At the tip of a robot's wrist sits a small gear unit. Its mounting flange and screws are exposed; design the part that clamps the flange down and covers it.

All distances run along the tool axis from the wrist's tilt axis. The gear's flange is 50 across and reaches from 40 to 48, with six 3.4 mm holes on a 44 mm circle, one of them at the top. Its round nose, 38 across, goes on to 58.5. Behind the flange lies a 57 mm disc whose front face is at 42. Threads for the M3 screws are in the wrist body, from 31 back to 23. The turning tool plate, 40 across, begins at 60 and must not be touched.

The tool plate carries a zero mark on top, and this part needs the fixed one. The wrist's tilt drive can put up to 12 N m of bending on the gear. Finish the outside to match a 57 mm body. 200 a year.

It is a round part round a round gear, so I turn it from 6061-T6 bar. The load is slight: 12 N m on six screws gives 4 × 12/(6 × 0.044) = 180 N on the worst one.

A web 6.5 thick lies on the flange's front and spreads the clamping. Its bore is 38.4, clear of the nose. A skirt, 57 outside and 50.2 inside, reaches back over the flange to 42.3. The 0.3 gap to the disc behind makes sure that the web clamps and the skirt does not.

In front, a rim rises 4 mm round the screw heads, which are 3 high and so lie below it. The outside tapers from 57 to 54 at the tip, which ends at 58.5, 1.5 short of the tool plate. M3 × 30 screws end at 24.5 and so reach 6.5 mm into the wrist body's threads, over twice their diameter. The zero mark is a 2 mm drilled dot on top.

CAD program (CadQuery, mm):

```python
"""Nose ring. z runs along the tool axis from the tilt axis; the top is at -Y."""

import cadquery as cq

CLEAR = {2.5: 2.9, 3: 3.4, 4: 4.5, 5: 5.5, 6: 6.6, 8: 9, 10: 12}

REDUCER_11_D, REDUCER_11_FLANGE, REDUCER_11_NOSE = 50, 8, 38
REDUCER_11_HOLES_D, REDUCER_11_HOLES_COUNT, REDUCER_11_HOLES_START = 44, 6, 30
SPIGOT = 2  # depth to which the gear's flange sits in the disc behind it
MARK_D, MARK_DEPTH = 2, 0.8  # the zero mark, which the tool plate's mark is brought in line with
TILT_Y = (-27, 33)
TILT_HEAD_D = 57
REDUCER_6_Y = TILT_Y[1] + 7
NOSE_Y, NOSE_TIP_D = 58.5, 52
NOSE_MARK = (0, 49)


def nose_ring_section():
    back, shoulder = REDUCER_6_Y + SPIGOT + 0.3, REDUCER_6_Y + REDUCER_11_FLANGE
    wide, narrow = REDUCER_11_D / 2 + 0.1, REDUCER_11_NOSE / 2 + 0.2
    return [(narrow, shoulder), (wide, shoulder), (wide, back), (TILT_HEAD_D / 2, back), (TILT_HEAD_D / 2, shoulder + 4),
            (NOSE_TIP_D / 2 + 1, NOSE_Y), (wide + 0.4, NOSE_Y), (wide + 0.4, NOSE_Y - 4), (narrow, NOSE_Y - 4)]


ring = cq.Workplane("XZ").polyline(nose_ring_section()).close().revolve(360, (0, 0, 0), (0, 1, 0))

holes = (
    cq.Workplane("XY")
    .workplane(offset=REDUCER_6_Y)
    .polarArray(REDUCER_11_HOLES_D / 2, REDUCER_11_HOLES_START, 360, REDUCER_11_HOLES_COUNT)
    .circle(CLEAR[3] / 2)
    .extrude(NOSE_Y - REDUCER_6_Y)
)

mark = (
    cq.Workplane("XZ", origin=(0, -TILT_HEAD_D / 2 + MARK_DEPTH, 0))
    .moveTo(*NOSE_MARK)
    .circle(MARK_D / 2)
    .extrude(MARK_DEPTH + 1)
)

result = ring.cut(holes).cut(mark)
```
